This plate is the floor of an orbital motor's gear set and lets oil into its five chambers.

- On top, an orbiting star slides with a few hundredths of a millimetre of side play. Its outline never comes nearer to the axis than 10.9 mm. Round it lies a fixed ring whose chambers reach out to radius 21, at 54° and every 72°.
- Underneath, a plate brings oil in five channels, 6.35 mm wide, that end on radius 18 at those angles.
- A cardan shaft with 15.4 mm heads passes through the middle, at low pressure.
- Two 6 mm feeds pass on radius 22, at 18° and 162°; three M7 screws on radius 22.5, at 90°, 234° and 306°.
- The joint with the ring takes an O-ring 54 x 1.5; its leakage may drain along the screws.

Pressure reaches 225 bar. The stack is 60 mm across. Make 5,000 a year.

Flatness matters most, because the star seals against this face with only a film of oil. The plate is therefore 42CrMo4, hardened and ground on both sides after turning and drilling, and 5 mm thick.

Five 6 mm ports on radius 18 reach from 15 to 21 mm, which is as far out as the chambers go. Further out, the ring would cover part of each port.

The centre hole is 16 mm. It passes the cardan's heads and still leaves 2.9 mm of land under the star where its outline comes closest, so the chambers stay sealed from the case.

The O-ring groove is 2 mm wide and 1.15 deep, near the rim. Short notches open it to the three 7.2 mm screw holes, and oil that creeps across the joint drains away there. The two feeds keep 1.5 mm of land to the groove.

CAD program (OpenSCAD, mm):

```openscad
// Distributor plate.

$fn = 192;
eps = 0.01;

BODY_D = 60;
SEAM = 0.3;  // chamfer at every joint
PLATE_H = 5;
CORD = 1.5;
STACK_RING_D = 54;
GROOVE_W = 2;
GROOVE_H = 1.15;  // 23% squeeze
// each groove drains through the screw holes to the case, so port pressure can't spread over a joint
NOTCH_W = 4.76;
NOTCH_H = 0.9;
NOTCH_R = 26;
LOBES = 5;
STACK_R = 22.5;  // circle of the lobes; each lobe holds a screw or an oil feed
LOBE_ANGLES = [for (k = [0 : LOBES - 1]) 18 + k * 360 / LOBES];
VALLEY_ANGLES = [for (a = LOBE_ANGLES) a + 180 / LOBES];
FEED_ANGLES = [LOBE_ANGLES[0], LOBE_ANGLES[2]];  // ports A and B
BOLT_ANGLES = [LOBE_ANGLES[1], LOBE_ANGLES[3], LOBE_ANGLES[4]];
M7_CLEAR = 7.2;
OIL_D = 6;
PASSAGE_R = 22;
CHAMBER_PORT_R = 18;
CARDAN_HOLE_D = 16;

module circle_of(r, angles) {
    for (a = angles)
        rotate([0, 0, a])
            translate([r, 0, 0])
                children();
}

module hole(d, height) {
    translate([0, 0, -eps])
        cylinder(d = d, h = height + 2 * eps);
}

module disc(height, lower = SEAM, upper = SEAM) {
    r = BODY_D / 2;
    rotate_extrude()
        polygon([
            [0, 0], [r - lower, 0], [r, lower],
            [r, height - upper], [r - upper, height], [0, height]
        ]);
}

module ring_groove(r, width, low, high) {
    rotate_extrude()
        translate([r - width / 2, low])
            square([width, high - low]);
}

module radial_slots(inner, outer, width, angles, z, depth) {
    for (a = angles)
        rotate([0, 0, a])
            translate([0, 0, z - depth])
                linear_extrude(depth + eps)
                    hull()
                        for (x = [inner, outer])
                            translate([x, 0])
                                circle(d = width);
}

// The O-ring lies against the outer wall; a notch opens the inner wall to each screw hole.
module drained_groove(z, inner = STACK_R) {
    ring_groove(STACK_RING_D / 2 + CORD - GROOVE_W / 2, GROOVE_W, z - GROOVE_H, z + eps);
    radial_slots(inner, NOTCH_R, NOTCH_W, BOLT_ANGLES, z, NOTCH_H);
}

// A disc with three screw holes, two oil feeds and an O-ring groove on top.
module stack_layer(height, notch_from = STACK_R) {
    difference() {
        disc(height);
        drained_groove(height, notch_from);
        circle_of(STACK_R, BOLT_ANGLES) hole(M7_CLEAR, height);
        circle_of(PASSAGE_R, FEED_ANGLES) hole(OIL_D, height);
    }
}

module plate() {
    difference() {
        stack_layer(PLATE_H);
        hole(CARDAN_HOLE_D, PLATE_H);
        circle_of(CHAMBER_PORT_R, VALLEY_ANGLES) hole(OIL_D, PLATE_H);
    }
}

plate();
```
